Two half rollers share one fixed 10 mm axle on a hull-cleaning robot, and the axle needs holding in the middle, between them. From the axle's centre, the bushes of the half rollers start 1.5 mm to each side, the rollers reach out 56 mm, and the underside of the plastic deck is 86.5 mm up, with two M4 screws 15 mm to one side and 6 and 22 mm toward the robot's middle. The axle comes in from below at assembly and may push up with 150 N when the robot is set down full of water. It works in salt water, and we need 400 a year.

Only 3 mm is free between the bushes, so the support must be a thin plate. Stainless 316 at 2 mm leaves 0.5 mm on each side and bears salt water without a coat. It is laser-cut and bent once.

A slot 10.4 mm wide, open at the bottom, lets the whole roller pair rise into place. The slot's closed end takes the upward push: 150 N over 10 x 2 mm is 7.5 MPa. The axle's outer ends keep it from dropping out again.

The bent foot reaches 24 mm sideways and lies under the deck, so the push goes up through the plate into the deck. The foot bears only from where the bend ends, 3 mm beside the plate's middle, so the push also tips it. The two screws locate it and hold it level: 150 N x 3 mm / 12 mm is 38 N of pull on both together, which is little for M4. Above the rollers the web is 43 mm wide, to reach both screws. Below that it narrows to about 30 mm at the axle.

The part in build123d (millimetres):

```python
"""Central support. The origin is on the axle. The foot lies under the deck."""

from build123d import *

CUT = Mode.SUBTRACT
CLEAR = {3: 3.4, 4: 4.5, 5: 5.5}  # ISO 273 medium
AXLE_Z = 56
AXLE_D = 10
SHELL_T = 2.5
LEDGE_Z = 148
ROLLER_R = AXLE_Z
SUPPORT_T, SUPPORT_FOOT, SUPPORT_FROM, SUPPORT_R = 2, 24, -29, 14
SUPPORT_HOLES = [(15, -22), (15, -6)]
WALL_T = 3
DECK_Z = LEDGE_Z - SHELL_T


def outline(points, plane=Plane.XZ):
    """A closed outline on the given plane."""
    with BuildSketch(plane) as sketch:
        with BuildLine():
            Polyline(*points, close=True)
        make_face()
    return sketch.sketch


def support_web(top):
    r = SUPPORT_R
    return [(SUPPORT_FROM, top), (SUPPORT_FROM, ROLLER_R), (-r, 4 - r), (4 - r, -r), (r - 4, -r), (r, 4 - r), (r, top)]


top, t = DECK_Z - WALL_T - AXLE_Z, SUPPORT_T
with BuildPart() as part:
    with BuildSketch(Plane.XZ) as angle:
        Polygon((-t / 2, -SUPPORT_R), (t / 2, -SUPPORT_R), (t / 2, top - t), (SUPPORT_FOOT, top - t), (SUPPORT_FOOT, top), (-t / 2, top), align=None)
        fillet(angle.vertices().sort_by_distance((t / 2, top - t))[0], t)
        fillet(angle.vertices().sort_by_distance((-t / 2, top))[0], 2 * t)
    extrude(amount=-SUPPORT_FROM, both=True)
    extrude(outline(support_web(top), Plane.YZ), SUPPORT_FOOT, both=True, mode=Mode.INTERSECT)
    with BuildSketch(Plane.YZ):
        SlotCenterPoint((0, -SUPPORT_R), (0, -0.2), AXLE_D + 0.4)
    extrude(amount=t, both=True, mode=CUT)
    with Locations([(x, y, top) for x, y in SUPPORT_HOLES]):
        Hole(CLEAR[4] / 2, t)

result = part.part
```
